Top of the box under a puppet-playing robot hand; it carries the wrist and the driver board. Two a year, indoors. Datum: the wrist's turn axis at the lid's top face; x right, y forward, mm.

- Wrist bracket: four M3 screws at x -6 and 4, y -26 and 5; tipping moment up to 4.1 N m.
- Four M3 pillars, 35 tall on a 2 mm floor, at x ±55, y -106 and 14. A tray closes floor and sides, 130 wide.
- Board 100 x 74, its top 10 below datum; M3 holes at x ±45.5, y -65.5 and -0.5.
- Sockets to be plugged from above: 7.4 x 21.7 plus a 2 mm side latch, toward -x at (-31,-49), (25,-49) and toward +x at (-14,-49), (42,-49), (42,-22); 5.8 x 7.6 at (-22,-19), (-34,-19), (4,-62); 5.8 x 12.7 at (-44,-17); 8.2 x 15.6 at (26,-9).
- Lamp at (12,-52).
- A 16 mm stop and a 12 mm start button, behind the hand.
- Seven cables cross to the wrist; their plugs may carry no pull.

The lid needs many accurate openings and two walls, and only two are made a year. Laser-cut and folded 2 mm aluminium 5052 gives both without tooling.

The lid is 130 x 140 mm, which leaves 10 mm from each pillar screw to the edge. Front and rear walls fold down and end 36.7 mm below the top, 0.3 mm clear of the tray's floor. The tray closes the sides, so two folds are enough.

Each socket stands in its own window with 1 mm of play all round; the five large ones are 11.4 x 23.7 mm to let the latch work. A 5 mm hole shows the lamp.

Pairs of 4 x 2 mm slots, 26 mm from the middle of each socket concerned, take cable ties that hold the seven cables ahead of their plugs.

The buttons go through 16.2 and 12.2 mm holes in the rear wall, 52 mm apart, where a hand that bows forward doesn't reach. How far the lid flexes under 4.1 N m is to be tested.

CAD program (FreeCAD, mm):

```python
"""Base cover. Lid with the front and rear walls; its top is z = 0."""

import math
import FreeCAD as App
import Part
from FreeCAD import Vector

RUN = 0.5  # corner radius of the slots for the cable ties
M3_CLEAR = 3.4
SHEET, BEND_R = 2, 2
CORNER_R = 2  # free corners of the sheet pieces
CRADLE_FEET = [(x, y) for x in (-26, 5) for y in (-4, 6)]
WRIST_LEAD = 3.5
BASE_W, BASE_D, BASE_Y, BASE_ROOM = 130, 140, -46, 35
BASE_GAP = 0.3  # between tray and cover
LID_TOP, WALL_FOOT = BASE_ROOM + 2 * SHEET, SHEET + BASE_GAP
PILLARS = [(x, BASE_Y + y) for x in (-55, 55) for y in (-60, 60)]
BOARD_Y = -33
BOARD_HOLES = [(x, y) for x in (-45.5, 45.5) for y in (-32.5, 32.5)]
DIGIT_SOCKETS = {"thumb": (-31, -16), "index": (25, -16), "middle": (42, -16), "ring": (42, 11), "little": (-14, -16)}
LATCH_SIDE = {"thumb": -1, "index": -1, "middle": 1, "ring": 1, "little": 1}  # along x: each latch faces away from its neighbour
WRIST_SOCKETS = {"turn": (-22, 14), "bend": (-34, 14), "tilt": (4, -29)}
SUPPLY_SOCKET = (26, 24)
COMPUTER_SOCKET = (-44, 16)
COMPUTER_WAYS = 5
LID_RUNS = {"thumb": (-90, 26), "index": (-90, 26), "middle": (-90, 38), "ring": (-60, 26), "little": (-90, 22), "bend": (-135, 12), "tilt": (-90, 38)}
LID_TIE_AT, LID_SLOT = 26, (4, 2)  # from the socket's middle; each of the tie's two slots
LAMP, LAMP_HOLE = (12, -19), 5  # lit while the servos have power; the lid has a hole above it
MICRO_BODY = (7.4, 21.7, 9.9)
MICRO_LATCH = 2
KK_PITCH = 2.54
KK_W = 5.8
XT_BODY = (8.2, 15.6, 16)
WINDOW_PLAY = 1
STOP_HOLE = 16.2
STOP_X, STOP_Z = -26, 20  # both buttons are behind the back of the hand, out of reach of a bow
START_HOLE = 12.2
START_X, START_Z = 26, 20


def both(half):
    return -half, half


def bent(outer, inner, width):
    """A bent strip: the outline outer less the outline inner, with their folds rounded. A fold is a corner with a third item."""
    solids = []
    for corners, radius in ((outer, BEND_R + SHEET), (inner, BEND_R)):
        points = [Vector(-width / 2, c[0], c[1]) for c in corners]
        solid = Part.Face(Part.makePolygon(points + points[:1])).extrude(Vector(width, 0, 0))
        folds = [Vector(0, c[0], c[1]) for c in corners if len(c) > 2]
        edges = [e for e in solid.Edges if any((e.CenterOfMass - f).Length < 0.01 for f in folds)]
        solids.append(solid.makeFillet(radius, edges))
    return solids[0].cut(solids[1])


def channel(left, right, bottom, top, width):
    """A U of sheet, by its outside; a U whose top lies under its bottom opens downward."""
    way = math.copysign(SHEET, top - bottom)
    return bent([(left, top), (left, bottom, "fold"), (right, bottom, "fold"), (right, top)],
                [(left + SHEET, top), (left + SHEET, bottom + way, "fold"), (right - SHEET, bottom + way, "fold"), (right - SHEET, top)], width)


def rounded_block(w, length, radius):
    """As thick as the lid, centred on the origin, with its top at z = 0."""
    block = Part.makeBox(w, length, SHEET, Vector(-w / 2, -length / 2, -SHEET))
    upright = [e for e in block.Edges if abs(e.CenterOfMass.z + SHEET / 2) < 0.01]
    return block.makeFillet(radius, upright)


def lid_windows():
    """Middle, width and length of each window that a socket stands in."""
    sizes = [((x + LATCH_SIDE[name] * MICRO_LATCH / 2, y), MICRO_BODY[0] + MICRO_LATCH, MICRO_BODY[1]) for name, (x, y) in DIGIT_SOCKETS.items()]
    sizes += [(at, KK_W, 3 * KK_PITCH) for at in WRIST_SOCKETS.values()]
    sizes += [(COMPUTER_SOCKET, KK_W, COMPUTER_WAYS * KK_PITCH), (SUPPLY_SOCKET, *XT_BODY[:2])]
    return [((x, BOARD_Y + y), w + 2 * WINDOW_PLAY, length + 2 * WINDOW_PLAY) for (x, y), w, length in sizes]


def lid_holes():
    return [*PILLARS, *[(x, BOARD_Y + y) for x, y in BOARD_HOLES], *[(-y, x) for x, y in CRADLE_FEET]]


def lid_run(name):
    """On the lid above a socket's middle, x the way that its loom leaves."""
    x, y = {**DIGIT_SOCKETS, **WRIST_SOCKETS}[name]
    return App.Placement(Vector(x, BOARD_Y + y, 0), App.Rotation(Vector(0, 0, 1), LID_RUNS[name][0]))


def lid_slots():
    return [lid_run(name) * App.Placement(Vector(LID_TIE_AT, y, 0), App.Rotation())
            for name in LID_RUNS for y in both((WRIST_LEAD + LID_SLOT[1]) / 2)]


cover = channel(BASE_Y - BASE_D / 2, BASE_Y + BASE_D / 2, 0, WALL_FOOT - LID_TOP, BASE_W)
foot_corners = [e for e in cover.Edges
                if abs(e.CenterOfMass.z - (WALL_FOOT - LID_TOP)) < 0.01 and abs(abs(e.CenterOfMass.x) - BASE_W / 2) < 0.01]
cover = cover.makeFillet(CORNER_R, foot_corners)

cuts = []
for (x, y), w, length in lid_windows():
    cuts.append(rounded_block(w, length, WINDOW_PLAY).translated(Vector(x, y, 0)))
for x, y in lid_holes():
    cuts.append(Part.makeCylinder(M3_CLEAR / 2, SHEET, Vector(x, y, -SHEET)))
cuts.append(Part.makeCylinder(LAMP_HOLE / 2, SHEET, Vector(LAMP[0], BOARD_Y + LAMP[1], -SHEET)))
for place in lid_slots():
    cuts.append(rounded_block(*LID_SLOT, RUN).transformed(place.toMatrix()))
for x, z, hole in ((STOP_X, STOP_Z, STOP_HOLE), (START_X, START_Z, START_HOLE)):
    cuts.append(Part.makeCylinder(hole / 2, SHEET, Vector(x, BASE_Y - BASE_D / 2, z - LID_TOP), Vector(0, 1, 0)))

result = cover.cut(cuts).removeSplitter()
Part.show(result)
```
